A gear motor drives a wheel axle through a floating plastic disc, which forgives small errors of line. The part wanted here sits on the motor's shaft and turns that disc.

- Shaft: 4 mm across, with a flat 0.5 mm deep. It reaches 6.5 mm past the hub's motor end (the datum), and the flat runs along all of that length.
- Disc: acetal, 18 mm across, its face 5.6 mm from the datum. It has a slot 3.5 mm wide and 2.3 mm deep across the full face, and must slide along it. A 5 mm bore through its middle clears the shaft's end, which reaches 0.9 mm into it.
- The motor's support ends 0.5 mm behind the datum.
- Torque: 0.5 N m running, 1.2 N m at the current limit, both ways.
- Dry, inside a closed hull.
- It must come off the shaft for service.
- Needed: 120 a year.

The disc sets the outline: 18 mm across and 5.5 mm long, which leaves 0.1 mm to the disc's face. A tongue 3.44 mm wide and 2.2 mm high runs in its slot.

The 4 mm bore goes right through, because the shaft reaches past the body. It is wider than the tongue and splits it into two lugs, each about 7 mm long. At the limit they push with 1.2 / (2 × 0.0055) = 109 N each, or about 7 MPa on the acetal. Aluminium 6061-T6 is ample for that. The hub is turned and reamed from bar, and the tongue is milled.

An M3 set screw at mid-length bears on the shaft's flat, at right angles to the tongue, and lets the hub come off. It is the weak spot: at 1.2 N m the edge of the screw's 2 mm point, about 1 mm off the axis, takes some 1.2 kN. That should be tested with repeated reversals.

CAD program (build123d, mm):

```python
"""Motor hub."""

from build123d import *

Y = Vector(0, 1, 0)
Z = Vector(0, 0, 1)
BASED = (Align.CENTER, Align.CENTER, Align.MIN)
LEAD = 0.4  # lead-in chamfer
RUN = 0.06
MOTOR_SHAFT = 4
OLDHAM_D = 18
DOG_W = 3.5
DOG_H = 2.2
MOTOR_HUB_L = 5.5


def at(origin, z_dir=Z, x_dir=None):
    """A place whose z axis looks along z_dir."""
    return Location(Plane(origin=origin, x_dir=x_dir, z_dir=z_dir))


def holes(places, way, d, depth, lead=0.0):
    """Plain holes that enter at places and run along way, with a 90 degree lead-in."""
    with Locations(*[at(p, way) for p in places]):
        Cylinder(d / 2, depth, align=BASED, mode=Mode.SUBTRACT)
        if lead:
            Cone(d / 2 + lead, d / 2 - 0.1, lead + 0.1, align=BASED, mode=Mode.SUBTRACT)


def dog(z, angle):
    """The tongue of an Oldham coupling's hub, from z up."""
    with BuildSketch(Plane.XY.offset(z)) as plan:
        Circle(OLDHAM_D / 2)
        Rectangle(2 * OLDHAM_D, DOG_W - RUN, rotation=angle, mode=Mode.INTERSECT)
    extrude(plan.sketch, DOG_H)


with BuildPart() as hub:
    Cylinder(OLDHAM_D / 2, MOTOR_HUB_L, align=BASED)
    dog(MOTOR_HUB_L, 0)
    holes([(0, 0, 0)], Z, MOTOR_SHAFT, MOTOR_HUB_L + DOG_H, LEAD)
    holes([(0, OLDHAM_D / 2, MOTOR_HUB_L / 2)], -Y, 3, OLDHAM_D / 2)

result = hub.part
```
